Under the 3 mm top plate of a mower's cutting deck, 568 mm wide, this stiffener keeps the engine from rocking in resonance at its 3,000 rpm. With the crankshaft and the plate's upper face as datum, it runs fore and aft 135 mm off centre between 3 mm end sheets whose outer faces start 286 mm ahead and behind and lean outward by 15 degrees at the front and 35 at the rear; a 3 mm cross rib passes 122 mm ahead, filling the height from 25.7 to 48 mm below the datum. A belt cover's brim comes to 128 mm off centre, the blade's highest point is about 102 mm down, and 2,000 are needed a year for wet, dirty service.

Stiffness comes from depth here. A rib 45 mm deep and 3 mm thick has 22,800 mm⁴, while its half of the plate has only about 640. Two ribs therefore multiply the plate's bending stiffness some 36 times, before counting the gain from welding them together. Whether that lifts the rocking above 50 Hz has to be measured on a running engine.

The rib is a flat S235 blank, laser-cut, in the deck's own gauge. Its ends slope with the end sheets, 0.3 mm clear, so it spans the whole deck and can be welded to them. The upper corners are rounded to 6 mm to clear the deck's bends.

A slot 3.3 mm wide, cut halfway up from the lower edge, lets the cross rib halve into it. The two then hold each other upright for welding.

CAD program (FreeCAD, mm):

```python
"""Long rib, drawn flat: x runs to the rear from the crankshaft, y up from the deck's upper face, and z = 0 is the middle of the rib's thickness."""

import math
import FreeCAD as App
import Part
from FreeCAD import Vector

SIDES = (-1, 1)  # front, rear
TAB_PLAY = 0.3
DECK_T = 3
DECK_L = 572
END_LEAN = (15, 35)
DECK_RIB_H = 45
CROSS_RIB_X = -122


def deck_end(end, depth, inside=0):
    """The point that far under the deck's top, and that far inside the outer face of its front (0) or rear (1) end."""
    lean = math.radians(END_LEAN[end])
    return SIDES[end] * (DECK_L / 2 + depth * math.tan(lean) - inside / math.cos(lean)), -depth


RIB_DEPTHS = (DECK_T, DECK_T + DECK_RIB_H)
ends = [[deck_end(end, depth, DECK_T + TAB_PLAY) for depth in RIB_DEPTHS] for end in (0, 1)]
crossings = [CROSS_RIB_X]
slotted_from = RIB_DEPTHS[1]

(front_top, front_low), (rear_top, rear_low) = ends
points = [Vector(x, y, -DECK_T / 2) for x, y in (front_top, front_low, rear_low, rear_top)]
rib = Part.Face(Part.makePolygon(points + points[:1])).extrude(Vector(0, 0, DECK_T))

top_corners = [
    e for e in rib.Edges
    if abs(e.CenterOfMass.z) < 1e-6 and abs(e.CenterOfMass.y + DECK_T) < 1e-6
]
rib = rib.makeFillet(2 * DECK_T, top_corners)

slot_w = DECK_T + TAB_PLAY
slot_h = DECK_RIB_H + TAB_PLAY
for at in crossings:
    corner = Vector(at - slot_w / 2, -slotted_from - slot_h / 2, -DECK_T)
    rib = rib.cut(Part.makeBox(slot_w, slot_h, 2 * DECK_T, corner))

result = rib
Part.show(result)
```
